This bracket carries a drone's camera and sensor box ahead of the frame. Datum: the camera's upright pan axis, x across, y aft, mm.

It is screwed up against a level crossbar, 18 wide from y 128 to 146, with M4 at (±20, 137). A 3 mm sheet on the bar's front face, y 125 to 128, reaches 3 below the bar; the bracket passes through a notch in it, 61 wide about x 0 and open below. The camera, 0.55 kg, hangs below on four rubber dampers at (±48, ±44). Each damper snaps into an 8 mm hole in a plate 4 thick, and its collar is 12 across. A sensor box of 0.2 kg stands on top, over y −13 to 67, with M4 from below at (±20, 57).

Two 3.5 mm leads come forward above the bracket and must pass down to the camera between the box and the crossbar. Take landings as 3 g. Rain and powder reach it. Yearly quantity: 150.

All the neighbours lie on one plane, so a flat laser-cut plate does it, with no bend. The dampers' grooves ask for 4 mm. I use 6061-T6, anodised.

A strip 60 mm wide runs from the crossbar to the camera, with 0.5 mm to spare on each side in the sheet's notch. From it four arms, 20 mm wide with round ends, reach out to the dampers; this leaves 6 mm of metal round each 8 mm hole and supports the whole collar. The corners between them stay open, which saves weight.

A 20 × 44 mm window at y 70 to 114 lets the leads down, with 8 mm corners. Its rear end is the weakest section, 40 mm net. At 3 g, camera and sensor box bend it with 2.4 N m; over 40 × 4² / 6 = 107 mm³ that is 22 MPa. Strength is ample, and the thickness mainly serves the dampers and stiffness.

The part in CadQuery (millimetres):

```python
"""Nose plate. The origin is on the gimbal's pan axis."""

import math

import cadquery as cq

CLEAR = {2.5: 2.9, 3: 3.4, 4: 4.5, 5: 5.5, 6: 6.6, 8: 9}
BAR_W = 18
HANGER_L = 320
HANGER_T = 3
NOSE_T, NOSE_W, NOSE_SCREWS = 4, 60, (-20, 20)
SENSOR_SCREWS = [(-20, -228), (20, -228)]
GIMBAL_Y = -285
DAMPERS = [(x, y) for x in (-48, 48) for y in (-44, 44)]
DAMPER_HOLE = 8

BAR_Y = HANGER_L / 2 - HANGER_T

back = BAR_W - BAR_Y - GIMBAL_Y
plate = (
    cq.Workplane("XY")
    .box(NOSE_W, back + 18, NOSE_T, centered=(True, False, False))
    .translate((0, -18, 0))
    .edges("|Z and >Y")
    .fillet(4)
)
for x, y in DAMPERS:
    arm = (
        cq.Workplane("XY")
        .pushPoints([(x * 0.7, y * 0.65)])
        .slot2D(
            2 * math.hypot(x * 0.3, y * 0.35) + 20,
            20,
            math.degrees(math.atan2(y * 0.35, x * 0.3)),
        )
        .extrude(NOSE_T)
    )
    plate = plate.union(arm)

window = (
    cq.Workplane("XY")
    .box(20, 44, NOSE_T, centered=(True, True, False))
    .edges("|Z")
    .fillet(8)
    .translate((0, 92, 0))
)
plate = plate.cut(window)

result = (
    plate.faces(">Z")
    .workplane(origin=(0, 0, NOSE_T))
    .pushPoints(DAMPERS)
    .hole(DAMPER_HOLE)
    .pushPoints(
        [(x, back - BAR_W / 2) for x in NOSE_SCREWS]
        + [(x, y - GIMBAL_Y) for x, y in SENSOR_SCREWS]
    )
    .hole(CLEAR[4])
)
```
